Each end of a valve's 90° stroke is sensed by two microswitches, and every switch has its own cam on the output shaft. The shaft is Ø9.96, and the cams are stacked on it at the switches' pitch of 7.4 mm. Measured from the shaft's axis, a switch's roller hangs free at 10.1 mm, trips at 12.1 and bottoms at 12.9. The roller is 3 mm wide and runs at half the cam's height. The switch must stay tripped for at least 2° after it trips, and be free again at the other end of the stroke. A fitter sets each cam to the degree with the stack in place, from the side, and it must then stay put. Loads are only the switch's spring, in dry air up to 50 °C. Four per valve make 12,000 a year.

At 12,000 a year a small die-cast part in A380 is cheap, and only the bore and one thread need cutting.

The heel is R10, just under the free roller. The lobe is R12.7 at its foot. With 1.5° of draft it measures about 12.6 at half height, where the roller runs: 0.5 past the trip point and 0.3 short of bottoming.

The lobe's full height spans 30°, far more than the 2° of overrun. A straight flank of 18° on each side lifts the roller gently. Together they take 66°, so the switch is free when the shaft has turned 90° away.

Each cam is 7.4 high, so the stack keeps pace with the switches without spacers. The Ø10 bore is finished after casting and slides on the shaft. An M3 thread enters from the side through the heel, 90° from the lobe. The wall there is 4.9 mm, so a 5 mm set screw stands out by less than 0.1 and stays clear of the free roller.

CAD program (OpenSCAD, mm):

```openscad
/* Cam. */

$fn = 96;
eps = 0.01;

CAM_BORE = 10;
SWITCH_T = 6.4;
BARRIER_T = 1;
CAM_R = 10;
LOBE_R = 12.7;
LOBE = 15;
RAMP = 18;
CAM_T = SWITCH_T + BARRIER_T;
TAPER = 1.5;
TAP_D = 3;
TAP_DEPTH = 6.5;

inset = CAM_T * tan(TAPER);

// Each ramp runs from the end of the lobe to the start of the heel
lobe_end = LOBE_R * [cos(LOBE), sin(LOBE)];
heel_start = CAM_R * [cos(LOBE + RAMP), sin(LOBE + RAMP)];
ramp_normal = atan2(lobe_end.x - heel_start.x, heel_start.y - lobe_end.y);
ramp_dist = CAM_R * cos(ramp_normal - LOBE - RAMP);  // from the axis, square to the ramp


module drill(top, d, depth) {
    translate([0, 0, top - depth - eps])
        cylinder(d = d, h = depth + 2 * eps);
}

module tapered_disc(r) {
    cylinder(r1 = r, r2 = r - inset, h = CAM_T);
}

// Scaling about the axis insets both ramps equally
module ramps() {
    foot = ramp_dist * [cos(ramp_normal), sin(ramp_normal)];
    linear_extrude(height = CAM_T, scale = 1 - inset / ramp_dist)
        polygon([
            [foot.x, -foot.y],
            [ramp_dist / cos(ramp_normal), 0],
            foot
        ]);
}

module cam_blank() {
    tapered_disc(CAM_R);
    intersection() {
        tapered_disc(LOBE_R);
        ramps();
    }
}

difference() {
    cam_blank();
    drill(CAM_T, CAM_BORE, CAM_T);
    translate([0, 0, CAM_T / 2])
        rotate([90, 0, 180])
            drill(CAM_R, TAP_D, TAP_DEPTH);
}
```
